Under the drip tray of a parts cart lies an aluminium base plate, 761.8 × 535.8 mm with 9.9 mm corners and 2 mm thick, and its edge needs a skirt that hides and stiffens it, on 60 carts a year. Cross bars 30 mm high lie against the plate's underside and end 264 mm from the long centre line. They stand on two rails and must be the only things that bear on them, while the skirt meets coolant splashes and knocks but no payload.

I divide the skirt at the middle of both short ends. Each half is then a U with only two bends, which comes off the press brake easily; a closed ring would not. The material is 2 mm 5052, the same family as the plate, so the two can be welded and coated together.

Each half is 766 mm long and 270 mm deep outside, with 10 mm inside radii at the corners. That fits round the plate with 0.1 mm at each side, close enough for a clean TIG weld, and passes the ends of the cross bars with 4 mm to spare.

With its upper edge flush with the plate, a 32 mm skirt would reach the bars' underside and could touch the rails. I make it 31 mm high, so 1 mm stays free and the bars alone carry. One end wall has an 11 mm hole.

The model, in build123d:

```python
"""Base rim."""

from math import acos, sin, tan
from build123d import *

SKIN = 2
FRAME_Z = 297
TOP_T = 6
LEDGE_Z = FRAME_Z + TOP_T
MODULE_RAIL_H = 30
CROSS_H = 30
BASE_Z = LEDGE_Z + MODULE_RAIL_H
TRAY_Z = BASE_Z + CROSS_H + SKIN
TRAY_L = 766
TRAY_HALF = 270
TRAY_R = 12
RIM_GAP = 1
RIM_HOLE = (-60, 15)
CUT = Mode.SUBTRACT
PLAN = Plane.XY
FRONT = Plane.YZ


def rods(plane, points, d, a, b, mode=Mode.ADD):
    """Cylinders square to the plane, from a to b along its normal."""
    with Locations(*[plane.location * Pos(u, v, (a + b) / 2) for u, v in points]):
        Cylinder(d / 2, abs(b - a), mode=mode)


def holes(plane, points, d, a, b):
    rods(plane, points, d, a, b, CUT)


def outline(points, radii=0, plane=PLAN):
    """A polygon with a radius at each corner."""
    radii = radii if isinstance(radii, list) else [radii] * len(points)
    with BuildSketch(plane) as sketch:
        with BuildLine():
            add(rounded_path([Vector(*p) for p in points], radii, True))
        make_face()
    return sketch.sketch


def rounded_path(points, radii, closed=False):
    """Lines and tangent arcs along a row of points."""
    ends, arcs, count = [], [], len(points)
    for k, (p, r) in enumerate(zip(points, radii)):
        if not r:
            ends.append((p, p))
            continue
        back, on = (points[k - 1] - p).normalized(), (points[(k + 1) % count] - p).normalized()
        half = acos(back.dot(on)) / 2
        ends.append((p + back * (r / tan(half)), p + on * (r / tan(half))))
        arcs.append(Edge.make_three_point_arc(ends[-1][0], p + (back + on).normalized() * (r / sin(half) - r), ends[-1][1]))
    runs = [(a[1], b[0]) for a, b in zip(ends, ends[1:] + ends[:closed])]
    return Wire.combine(arcs + [Edge.make_line(a, b) for a, b in runs if (b - a).length > 1e-6])[0]


def beside(points, by):
    """An open row of points moved to its left, with mitred corners."""
    ways = [(Vector(*b) - Vector(*a)).normalized() for a, b in zip(points, points[1:])]
    lefts = [Vector(-w.Y, w.X) for w in ways]
    pairs = zip(lefts[:1] + lefts, lefts + lefts[-1:])
    return [tuple(Vector(*p) + (a + b) * (by / (1 + a.dot(b))))[:2] for p, (a, b) in zip(points, pairs)]


def turns(points):
    """1 where the row turns left, -1 where it turns right."""
    return [1 if (b[0] - a[0]) * (c[1] - b[1]) > (b[1] - a[1]) * (c[0] - b[0]) else -1 for a, b, c in zip(points, points[1:], points[2:])]


def bent(points, t, radii, plane=PLAN):
    """The section of a bent sheet: the points lie on one face, the metal is on their left, and the radii are inside ones."""
    radii = radii if isinstance(radii, list) else [radii] * (len(points) - 2)
    face = [r + t * (way > 0) for r, way in zip(radii, turns(points))]
    back = [r + t * (way < 0) for r, way in zip(radii, turns(points))]
    return outline(points + beside(points, t)[::-1], [0, *face, 0, 0, *back[::-1], 0], plane)


def prism(sketch, plane, a, b, mode=Mode.ADD):
    """Extrudes a sketch that lies on the plane from a to b along its normal."""
    extrude(sketch.moved(Location(plane.z_dir * a)), b - a, dir=plane.z_dir, mode=mode)


def rim(inset, t, height):
    """The left half of a tray's rim."""
    x, y = TRAY_L / 2 - inset, inset - TRAY_HALF
    prism(bent([(-x, 0), (-x, y), (x, y), (x, 0)], t, TRAY_R - inset - t), PLAN, 0, height)


with BuildPart() as part:
    rim(0, SKIN, TRAY_Z - BASE_Z - RIM_GAP)
    holes(FRONT, [RIM_HOLE], 11, -TRAY_L / 2, SKIN - TRAY_L / 2)

result = part.part
```
